Rain must not get into the electronics box where an antenna mast is screwed to its lid. Design the seal between them.

From the mast's axis: the foot is flat and 23 mm across, with a 7 mm bore for the antenna's lead. It stands on a flat, raised seat 23.6 mm across, which has a 6.65 mm hole in the centre. Two 2.9 mm screws come up from inside the box, through 3.4 mm holes in the seat, and pull the mast down, 7.5 mm to either side of the axis. Both faces are painted printed nylon, slightly rough. Water runs off the seat and doesn't stand on it.

The joint stays closed for years in sun and at -10 to +45 °C, and is opened only for repair. The mast should not rock on its seal. 60 a year.

Printed faces are rough, so the seal must be soft enough to fill them, yet thin enough that the mast stands firm. I take soft EPDM sheet, 40 Shore A, which lasts in sun and weather, 1 mm thick. Held between rough faces, so wide and thin a ring acts stiff, at about 26 MPa. To squeeze its 359 mm² by a fifth would take 1.9 kN, which could strip the two screws' threads in the printed nylon. At a safe 300 N each they squeeze it by about 6%, to 0.94 mm. That presses it with 1.7 MPa, more than the rubber's own modulus of 1.5 MPa, so it still fills the roughness and keeps out rain that doesn't stand. Tighten the screws until they are snug, not to a thickness. A thicker sheet would let the mast rock.

The ring covers the whole foot: 23 mm outside and 7 mm inside. A narrow ring inside the screws would leave their holes open to the rain. The screw holes are 3.4 mm, so the screws don't drag the rubber as they turn. That leaves 2.3 mm of rubber on both sides of each hole, toward the bore and toward the weather.

It is cut from sheet by laser. An O-ring would need a smooth groove in the foot, and a printed one is rough.

The part in CadQuery (millimetres):

```python
"""Mast gasket."""

import cadquery as cq

M2, M25, M3, M4 = 2, 2.5, 3, 4
CLEAR = {M2: 2.4, M25: 2.9, M3: 3.4, M4: 4.5}
SEAL_T = 1
MAST_D = 23
MAST_BORE = 7
MAST_SCREW_R = 7.5
MAST_SCREWS = [(MAST_SCREW_R, 0), (-MAST_SCREW_R, 0)]


gasket = (
    cq.Workplane("XY")
    .circle(MAST_D / 2)
    .circle(MAST_BORE / 2)
    .pushPoints(MAST_SCREWS)
    .circle(CLEAR[M3] / 2)
    .extrude(SEAL_T)
)

result = gasket
```
